A cable chain ends above a moving carriage plate, and this part holds its end piece there. Ten a year.

The carriage plate is upright. Two M4 threads in its face, 18 mm apart, lie 18 mm below its top edge. The chain's end piece is 36 mm long, measured away from the plate, and 30 mm wide. Its underside must be level with the plate's top edge and its middle 33 mm out from the plate's face. Two M4 screws come down through it, 23 and 43 mm from that face, and need access from below for nuts.

Chain and leads put up to 20 N on the end piece as the carriage accelerates. The part rides on the moving axis, so keep it light. It works outdoors under a roof.

An angle joins an upright face to a level seat with one bend, so I cut it by laser from 2 mm aluminium 5052-H32, which folds without cracking at a 2 mm inner radius.

The upright leg carries two 4.5 mm holes and ends 8 mm below them. The level leg's top face lies 18 mm above the holes, flush with the plate's edge. It reaches 54 mm out, 3 mm past the end piece, and has its own two 4.5 mm holes. Its underside is open for the nuts. Both legs are 34 mm wide, a little more than the end piece.

With 20 N at 33 mm the bending moment is 0.66 N m. Across the two screw holes 25 mm of width remain, so the stress is 660 / (25 x 2² / 6) = 40 MPa. That is well below the sheet's yield, so it needs no rib.

The part in build123d (millimetres):

```python
"""Chain bracket. Its upright leg lies on XY with the screws on y = 0; the chain's end lies on the other."""

from itertools import product as combinations
from build123d import *

Y = Vector(0, 1, 0)
Z = Vector(0, 0, 1)
BOTH = (-1, 1)
CLEAR = {3: 3.4, 4: 4.5, 5: 5.5, 6: 6.6, 8: 9, 10: 11, 12: 13.5}  # ISO 273 medium


def pm(*values): return [s * v for v in values for s in BOTH]


def grid(xs, ys, zs):
    """Every point of a pattern; each argument is one value or several."""
    return [Vector(*p) for p in combinations(*(v if isinstance(v, (list, tuple)) else [v] for v in (xs, ys, zs)))]


CHAIN_END_SCREWS = pm(10)
CARRIAGE_U = 33
POST_TOP = 1410
CHAIN_BRACKET_T = 2
CHAIN_BRACKET_SCREWS = (pm(9), 1392)
FROM_BASE = (Align.CENTER, Align.CENTER, Align.MIN)
CUT = Mode.SUBTRACT


def boss(d, length, points, way=Z, mode=Mode.ADD):
    """Cylinders that start at the points and run along way."""
    with Locations(*[Plane(Vector(p), z_dir=way) for p in points]):
        Cylinder(d / 2, length, align=FROM_BASE, mode=mode)


def holes(d, depth, points, way=-Z):
    boss(d, depth, points, way, CUT)


def block(xs, ys, zs, mode=Mode.ADD):
    """A box between two values on each axis."""
    with Locations(Vector(*(sum(v) / 2 for v in (xs, ys, zs)))):
        Box(*(abs(v[1] - v[0]) for v in (xs, ys, zs)), mode=mode)


def fold(edge, width, angle, t, r):
    """A bend in sheet. The edge's x lies along the bend, its y points off the sheet and its z through it; gives the plane on which the sheet goes on."""
    hinge = Axis(edge.from_local_coords((0, 0, t + r if angle > 0 else -r)), edge.x_dir * (1 if angle > 0 else -1))
    with BuildSketch(Plane(edge.from_local_coords((0, 0, t / 2)), x_dir=edge.x_dir, z_dir=edge.y_dir)) as section:
        Rectangle(width, t)
    revolve(section.sketch, hinge, abs(angle))
    turn = lambda v: v.rotate(Axis((0, 0, 0), hinge.direction), abs(angle))
    return Plane(hinge.position + turn(edge.origin - hinge.position), x_dir=edge.x_dir, z_dir=turn(edge.z_dir))


def leaf(plane, width, length, t):
    """A flat stretch of sheet after a bend; gives the plane at its far edge."""
    with BuildSketch(plane) as flat:
        Rectangle(width, length, align=(Align.CENTER, Align.MIN))
    extrude(flat.sketch, t, dir=plane.z_dir)
    return Plane(plane.from_local_coords((0, length, 0)), x_dir=plane.x_dir, z_dir=plane.z_dir)


def rim(at, way):
    """The edge plane of a sheet that lies on XY, at a point of its rim."""
    return Plane(Vector(at), x_dir=way.cross(Z), z_dir=Z)


t, high = CHAIN_BRACKET_T, POST_TOP - CHAIN_BRACKET_SCREWS[1]
with BuildPart() as bracket:
    block(pm(17), (-8, high - 2 * t), (0, t))
    leaf(fold(rim((0, high - 2 * t, 0), Y), 34, 90, t, t), 34, 50, t)
    holes(CLEAR[4], t, grid(CHAIN_BRACKET_SCREWS[0], 0, 0), Z)
    holes(CLEAR[4], t, grid(0, high, [CARRIAGE_U + u for u in CHAIN_END_SCREWS]), -Y)

result = bracket.part
```
